Design the arm of a desk robot, to be fitted on both sides: 200,000 a year. It does not move, but a child may lift the whole 200 g figure by it, which is 2 N.

Datum: desk centre, z up, x to the arm's side, mm. The body is oval in plan and symmetric front to back. Its half width and half depth are 30.4×24.7 at z 8.5, 31.7×25.2 at z 16, 31.6×24.5 at z 25, 29.5×22.6 at z 34 and 25×19.6 at z 42.3, with cubic quarter curves whose handles are 0.6 of the half-axes.

The body's side has a slot 6.4 wide and 2.4 high at z 29.5, and below it a round 3.5 hole at z 21.1. Inside, at x 25.3, a screw boss faces down at z 30.5 for a 2×8 tapping screw driven from below. The head overhangs at about z 44.5 above x 30.

Because the body is symmetric front to back, an arm with the same symmetry fits the other side when turned half round. One ABS mould then makes all 200,000.

The form is a shoulder ball, 22 mm across, running into a 17 mm hand that hangs 20° outward. It meets the body in a crease with 0.15 mm of play, since a blended edge would end too thin to mould.

The arm is hollow toward the body, which leaves about 2 mm at its outer face instead of a solid lump that would sink. Crossed webs, about 1.2 mm at their thin edge, carry the fixings. A tongue, 6 × 2 mm, passes through the slot and has a 2.2 mm hole for the screw. A peg 8.4 mm lower enters the round hole and stops the arm swinging about that screw. Both have 0.4 mm lead-ins.

CAD program (CadQuery, mm):

```python
"""Arm. A shoulder ball and a rounded forearm, hollow toward the body. Turned half round, it is the other arm too."""

import math
import cadquery as cq

DRAFT = 0.6
SLOPE = math.tan(math.radians(DRAFT))
PLAY = 0.15  # mouldings stray by 0.1
CLEAR_D = 2.2
LEAD = 0.4  # chamfer on what goes in first
NECK_Z, SEAM_Z, OVAL_FULL = 42.3, 8.5, 0.6
SEAM_A = 30.4
SEAM_B = 24.7
BODY_ROWS = [(SEAM_Z, SEAM_A, SEAM_B), (16, 31.7, 25.2), (25, 31.6, 24.5), (34, 29.5, 22.6), (NECK_Z, 25, 19.6)]
SHOULDER, SHOULDER_D, SHOULDER_H = (30.4, 0, 33), 22, 19.2
ARM_L, ARM_SPLAY, ELBOW_D, HAND_D = 12.7, 20, 15.2, 17
HAND = (SHOULDER[0] + ARM_L * math.sin(math.radians(ARM_SPLAY)), 0, SHOULDER[2] - ARM_L * math.cos(math.radians(ARM_SPLAY)))
ARM_POCKETS = [(31.5, 32.4, 7.6), (33.2, 26.5, 5.6), (HAND[0], HAND[2], 6.2)]  # x, z, radius
TONGUE_X, TONGUE_Z, TONGUE_W, TONGUE_T, ARM_SCREW_X = 22.5, 29.5, 6, 2, 25.3
ARM_PEG_D, WEB_T = 3.2, 0.9
X, Y = cq.Vector(1, 0, 0), cq.Vector(0, 1, 0)


def quarter(a, b, full):
    return [(0, b), (full * a, b), (a, full * b), (a, 0)]


def oval(z, a, b, grow=0.0):
    a, b = a + grow, b + grow
    turn = [quarter(a, b, OVAL_FULL), quarter(a, -b, OVAL_FULL)[::-1], quarter(-a, -b, OVAL_FULL), quarter(-a, b, OVAL_FULL)[::-1]]
    return cq.Wire.assembleEdges([cq.Edge.makeBezier([cq.Vector(x, y, z) for x, y in points]) for points in turn])


def barrel(rows, grow=0.0):
    return cq.Workplane(obj=cq.Solid.makeLoft([oval(*row, grow) for row in rows]))


def boss(tip, way, d, length):
    """A boss or a cored hole: d across at its tip, widening by the draft along way."""
    return cq.Workplane(obj=cq.Solid.makeCone(d / 2, d / 2 + SLOPE * length, length, cq.Vector(tip), way))


def rib(tip, way, across, w, h, length):
    """A rib: w along 'across' by h at its tip, widening by the draft along way."""
    more = 2 * SLOPE * length
    root = cq.Plane(cq.Vector(tip) + way * length, across, way * -1)
    return cq.Workplane(root).rect(w + more, h + more).extrude(length, taper=DRAFT)


def led_in(body, way, lead=LEAD):
    """A boss or rib with a chamfer round the end that looks along way."""
    return body.faces(cq.selectors.DirectionMinMaxSelector(way)).edges().chamfer(lead)


def crease_fillet(a, b, corner, end, r):
    """Where a fillet between an ellipse and the line from corner to end starts, its middle and where it stops."""
    side = cq.Vector(corner[1] - end[1], end[0] - corner[0]).normalized()
    low, high = -math.acos(corner[0] / a), 0.0
    for _ in range(60):
        turn = (low + high) / 2
        touch = cq.Vector(a * math.cos(turn), b * math.sin(turn))
        out = cq.Vector(b * math.cos(turn), a * math.sin(turn)).normalized()
        centre = touch + out * r
        if (centre - cq.Vector(corner)).dot(side) < r:
            low = turn
        else:
            high = turn
    return turn, centre - side * r, centre - (side + out).normalized() * r, touch


# It meets the body in a crease, since a blend would end in a feather edge
rs, hs, re, rh = SHOULDER_D / 2, SHOULDER_H / 2, ELBOW_D / 2, HAND_D / 2
elbow = hs * math.sqrt(1 - (re / rs) ** 2)
flare = math.asin(rh / math.hypot(re, ARM_L - elbow)) - math.atan2(re, ARM_L - elbow)
wrist = (rh * math.cos(flare), -ARM_L + rh * math.sin(flare))
up = cq.Vector(-math.sin(math.radians(ARM_SPLAY)), 0, math.cos(math.radians(ARM_SPLAY)))

hollow = cq.Workplane()
for x, z, r in ARM_POCKETS:
    pocket = (
        cq.Workplane("XY", origin=(x, 0, z))
        .moveTo(r, 0)
        .threePointArc((r * math.sqrt(0.5), r * math.sqrt(0.5)), (0, r))
        .lineTo(-14, r + 14 * 2 * SLOPE)
        .lineTo(-14, 0)
        .close()
        .revolve(360, (0, 0, 0), (1, 0, 0))
    )
    hollow = hollow.union(pocket)
for w, h in ((WEB_T, 50), (20, WEB_T)):  # crossed webs carry tongue and peg up to the body
    hollow = hollow.cut(rib((TONGUE_X - 3, 0, HAND[2]), X, Y, w, h, 24))
hollow = (
    hollow.union(barrel(BODY_ROWS, PLAY))
    .cut(led_in(rib((TONGUE_X, 0, TONGUE_Z), X, Y, TONGUE_W - 0.06, TONGUE_T - 0.06, 19), X * -1))
    .cut(led_in(boss((SEAM_A - 2, 0, HAND[2]), X, ARM_PEG_D - 0.05, 14), X * -1))
)

turn, below, middle, above = crease_fillet(rs, hs, (re, -elbow), wrist, 0.8)
arm = (
    cq.Workplane(cq.Plane(SHOULDER, Y.cross(up), Y * -1))
    .moveTo(above.x, above.y)
    .ellipseArc(rs, hs, math.degrees(turn), 90)
    .lineTo(0, -ARM_L - rh)
    .threePointArc((rh, -ARM_L), wrist)
    .lineTo(below.x, below.y)
    .threePointArc((middle.x, middle.y), (above.x, above.y))
    .close()
    .revolve(360, (0, 0, 0), (0, 1, 0))
)
screw_hole = cq.Workplane("XY", origin=(ARM_SCREW_X, 0, TONGUE_Z - 2)).circle(CLEAR_D / 2).extrude(4)

result = arm.cut(hollow).cut(screw_hole)
```
